Three decks of a robot's base have to be held apart, one above the other, by posts at four places. Please design one post that serves both tiers, eight per robot, 1,600 a year.

Facing surfaces of neighbouring decks are 130 mm apart. The bottom deck is 3 mm thick, the middle one 2 mm, the top one 4 mm. All have 9 mm holes, in line at each place. The middle deck must be clamped by the posts themselves, as there is no room for separate nuts on it. The bottom deck can be reached from below and the top deck from above.

The top deck carries a mast. With full trays and somebody pushing the robot, the worst post sees about 250 N of compression; others may see a light pull. Dry indoor use, with some damp from floor cleaning.

One post fits both tiers if it has a male thread below and a female one above: the upper post's stud passes the middle deck and screws into the lower post, clamping the deck between them.

The 9 mm holes suit M8. The stud is 14 mm long, enough for the 3 mm deck and a lock nut, and it leaves 12 mm in the lower post after the 2 mm deck. The tapped hole is 16 mm deep, so the stud never bottoms. A relief 6.2 mm in diameter and 3 mm long lets the shoulder seat flat.

Load does not set the size: 250 N on the 106 mm² of shoulder round the deck's hole is 2.4 MPa. The body is 14 mm hexagon bar, which leaves 3 mm round the thread, overlaps the hole by 2.5 mm at the flats and takes a spanner anywhere along its length. Free-cutting steel suits a part that is all turning and threading; zinc plating deals with the damp.

CAD program (build123d, mm):

```python
"""Pillar. M8 stud below, M8 hole above: two of them clamp the middle deck between them."""

from build123d import *

PILLAR_L, PILLAR_AF, PILLAR_STUD, PILLAR_TAP, PILLAR_RELIEF = 130, 14, 14, 16, (6.2, 3)
PITCH = {3: 0.5, 4: 0.7, 5: 0.8, 6: 1, 8: 1.25}


def tap_drill(d):
    return round(d - PITCH[d] + 0.01, 1)


def tapped_hole(d, depth):
    """A blind thread from z = 0 down, and the drill's hole four pitches deeper."""
    core, end = tap_drill(d) / 2, depth + 4 * PITCH[d]
    with BuildPart() as hole:
        with BuildSketch(Plane.XZ):
            Polygon((0, 0), (0, -end - 0.6 * core), (core, -end), (core, -depth), (d / 2, -depth), (d / 2, 0), align=None)
        revolve(axis=Axis.Z)
    return hole.part


with BuildPart() as pillar:
    with BuildSketch():
        RegularPolygon(PILLAR_AF / 2, 6, major_radius=False)
    extrude(amount=PILLAR_L)
    with BuildSketch(Plane.XZ):
        neck, long = PILLAR_RELIEF[0] / 2, PILLAR_RELIEF[1]
        Polygon((0, 0), (0, -PILLAR_STUD), (3, -PILLAR_STUD), (4, 1 - PILLAR_STUD), (4, -long), (neck, -long), (neck, 0), align=None)
    revolve(axis=Axis.Z)
    add(tapped_hole(8, PILLAR_TAP).moved(Pos(0, 0, PILLAR_L)), mode=Mode.SUBTRACT)

result = pillar.part
```
